Two of these close on a capped sample vial, Ø11.6 mm at the cap, and lift it from a rack. The vials stand 18 mm apart in both directions and rise 16 mm above the rack. Each part is screwed under a gripper jaw 20 mm long and 12 mm wide, whose M3 threads lie 9.5 and 16 mm behind the gripping face. The gripper squeezes with up to 50 N. Neighbouring vials must not be touched. The yearly need is 300.

The gap between neighbouring vials is 18 − 11.6 = 6.4 mm, and the finger has to go down into it. Its blade is therefore 5 mm thick. Closed on a vial, it stays about 2 mm from the next one; in a full rack the jaws may open by only part of that on each side.

The blade is 8 mm wide and reaches 25 mm below the jaw. A squeeze of 50 N at the tip makes 50 × 21 / 33 = 32 MPa at its root, and bends it by about 0.03 mm.

The groove at the tip has a 5 mm radius, smaller than the cap's 5.8. The cap so rests on the groove's two edges, 6 mm apart, and centres itself. A 4 mm foot takes the two screws.

It is milled from 6061 bar in an L shape.

The part in OpenSCAD (millimetres):

```openscad
// Finger.

$fn = 96;

CLEAR = 3.4;  // M3
JAW_L = 20;
JAW_SCREWS = [9.5, 16];
FINGER_T = 5;
FINGER_W = 8;
FINGER_L = 25;
FINGER_FOOT = 4;
// its edges centre a vial's cap
GROOVE_R = 5;
GROOVE_DEPTH = 1;
GROOVE_L = 12;
eps = 0.01;

module finger() {
    difference() {
        rotate([90, 0, 0])
            linear_extrude(FINGER_W, center = true)
                polygon([
                    [0, 0],
                    [0, -FINGER_L],
                    [FINGER_T, -FINGER_L],
                    [FINGER_T, -FINGER_FOOT],
                    [JAW_L, -FINGER_FOOT],
                    [JAW_L, 0]
                ]);

        translate([GROOVE_DEPTH - GROOVE_R, 0, -FINGER_L - eps])
            cylinder(r = GROOVE_R, h = GROOVE_L + eps);

        for (x = JAW_SCREWS)
            translate([x, 0, -FINGER_FOOT - eps])
                cylinder(d = CLEAR, h = FINGER_FOOT + 2 * eps);
    }
}

finger();
```
